The hitch of a towing robot is a welded box on its rear wall, and this is its top plate. A vertical coupling pin passes through it.

Datum: the rear wall's face and the centre line; distances run rearward. Under the plate stand a back plate 402 wide against the wall, and two cheeks with inner faces at x ±131, each 9.5 thick. The pin's guide comes up from below, 108 back. It has a spigot 45.7 across and 7.5 high, and four M8 threads at x ±52, 40 ahead of and behind the pin's axis. Through it the cart pulls rearward with 1400 N, 22 above your plate's top.

A sheet cover slides over the box from behind. Inside, it is 406 wide and reaches 188.1 back. Its side flanges lie on your plate, with 9 mm holes at x ±192, 43 and 148 back. We make 200 a year, and hands touch the edges.

The pull should reach this plate by direct bearing and not through screws in shear. The guide's spigot therefore sits in a 46 mm hole. At 1400 N over 46 x 7.5 mm, the bearing pressure is only 4 MPa. Four 9 mm holes let M8 screws from above hold the guide against the underside and take the tipping moment.

S235 plate of 9.5 mm is thicker than the spigot is high, so the spigot doesn't stand out. It also gives the cover's four M8 screws full threads in the plate itself.

The outline is a rectangle, 402 mm wide and 187.6 mm long. It matches the back plate and leaves the cover 2 mm at each side and 0.5 mm at the rear. The plate is laser-cut, then drilled and tapped. Its outline and the large hole are broken by 0.3 mm on both faces.

The model, in build123d:

```python
"""Hitch top."""

from build123d import *

THIN = 1.9
PLATE_10 = 9.53
CLEAR = {3: 3.4, 4: 4.5, 5: 5.5, 6: 6.6, 8: 9, 10: 11, 12: 13.5}
LEAD_IN = 0.5
EDGE_BREAK, BREAK_FROM = 0.3, 60  # on cuts over this length that a hand meets; sheets too large for the tumbler are brushed at the bench before coating


def both(*points):
    """The points and their mirror images across the centre line, left ones first."""
    return [(side * x, y) for side in (-1, 1) for x, y in points]


def four(dx, dy, at=(0, 0)):
    return [(at[0] + i * dx / 2, at[1] + j * dy / 2) for i in (-1, 1) for j in (-1, 1)]


HITCH_L = 190
HITCH_PLATE_HALF = 201
HITCH_END = -HITCH_L + THIN + LEAD_IN
HITCH_COVER_SCREWS = both((192, -43), (192, -148))
PIN_Y = -108
GUIDE_SCREWS = four(104, 80)
GUIDE_SEAT = 46


def holes(points, diameter):
    with Locations(*points):
        Hole(diameter / 2)


def outline(corners):
    """A face through corners (x, y) or (x, y, radius)."""
    with BuildSketch(mode=Mode.PRIVATE) as face:
        with BuildLine():
            Polyline(*[c[:2] for c in corners], close=True)
        make_face()
        for x, y, radius in [c for c in corners if len(c) == 3]:
            fillet(face.vertices().sort_by_distance((x, y, 0))[0], radius)
    found = face.sketch.face()
    return found if found.normal_at().Z > 0 else -found


def plan(half, rear, front, rear_r=0, front_r=0):
    """A face that is symmetric about the centre line."""
    return outline([(x, y, r) if r else (x, y) for x, y, r in ((-half, rear, rear_r), (half, rear, rear_r), (half, front, front_r), (-half, front, front_r))])


def guide_screws():
    return [(x, PIN_Y + y) for x, y in GUIDE_SCREWS]


def hitch_top_blank():
    with BuildPart() as top:
        extrude(plan(HITCH_PLATE_HALF, HITCH_END, 0), PLATE_10)
        holes([(0, PIN_Y)], GUIDE_SEAT)
        holes(guide_screws(), CLEAR[8])
        holes(HITCH_COVER_SCREWS, 8)
    return top.part


blank = hitch_top_blank()
t = PLATE_10
square = ()

with BuildPart() as piece:
    add(blank)
    sides = [face for face in piece.faces() if face.area > t * sum(e.length for e in face.edges()) / 2]  # a cut face is only t wide
    edges = [e for face in sides for wire in face.wires() if wire.length > BREAK_FROM for e in wire.edges()]
    chamfer([e for e in edges if edges.count(e) == 1 and all(abs(plane.to_local_coords(e @ 0.5).Z) > 0.01 for plane in square)], EDGE_BREAK)

result = piece.part
```
